A terminal box on a grain distributor must reach IP54. This seal lies between its front frame and its lid.

All sizes from the middle of the box:
- Frame: flat steel, 134 mm wide and 150 mm high, with a 114 x 126 mm opening. Round each screw the frame keeps a lobe of 9 mm radius.
- Lid: flat 2 mm sheet, 140 x 146 mm.
- Four M5 screws, 114 mm apart across and 122 mm up.
- Each screw has a steel spacer, 10 mm outside and 2 mm thick, which sets the distance between lid and frame.
- The lid comes off for service, with the box upright, and the spacers must not drop out.
- Dust, splashes, -20 to 40 °C. 120 a year.

Thin sheet and four hand-tightened screws give little force, so the seal has to be soft. I take closed-cell sponge rubber, 3 mm thick. The spacers stop the lid at 2 mm, a squeeze of 33%, however hard the screws are turned.

The outline is 134 x 146 mm: as wide as the frame and as high as the lid, so it is backed on both faces everywhere. The band is 10 mm wide.

The screws sit on the line of the opening's sides. Lobes of 9 mm radius carry the seal round them on the inside, as on the frame, and leave 4.2 mm of rubber there.

The holes are 9.6 mm for 10 mm spacers. The sponge grips them, so they stay in the gasket while the lid is off. But once the screws are out, nothing holds a plain gasket on the upright frame, and it can fall off with all four spacers. I therefore take the sponge sheet with a self-adhesive back, which sticks the gasket to the clean, dry frame; the face toward the lid stays bare. The holes go through the adhesive too, so the spacers still stand on the frame itself.

It is cut flat from sheet in one piece, without corner joints that could leak.

The part in OpenSCAD (millimetres):

```openscad
// Box gasket.

$fn = 96;

GASKET_T = 3; // sponge with a self-adhesive back, at z = 0, which sticks to the frame
LID_SPACER_D = 10;
SPACER_GRIP = 0.96;
BOX_W = 134;
BOX_H = 150;
LID_H = 146;
LID_SCREWS = [114, 122];
high = LID_H;
thick = GASKET_T;
hole = LID_SPACER_D * SPACER_GRIP;

module at_screws() {
    for (x = [-1, 1], y = [-1, 1])
        translate([x * LID_SCREWS[0] / 2, y * LID_SCREWS[1] / 2])
            children();
}

linear_extrude(thick)
    difference() {
        union() {
            difference() {
                square([BOX_W, high], center = true);
                square([BOX_W - 20, BOX_H - 24], center = true);
            }
            at_screws() circle(9);
        }
        at_screws() circle(d = hole);
    }
```
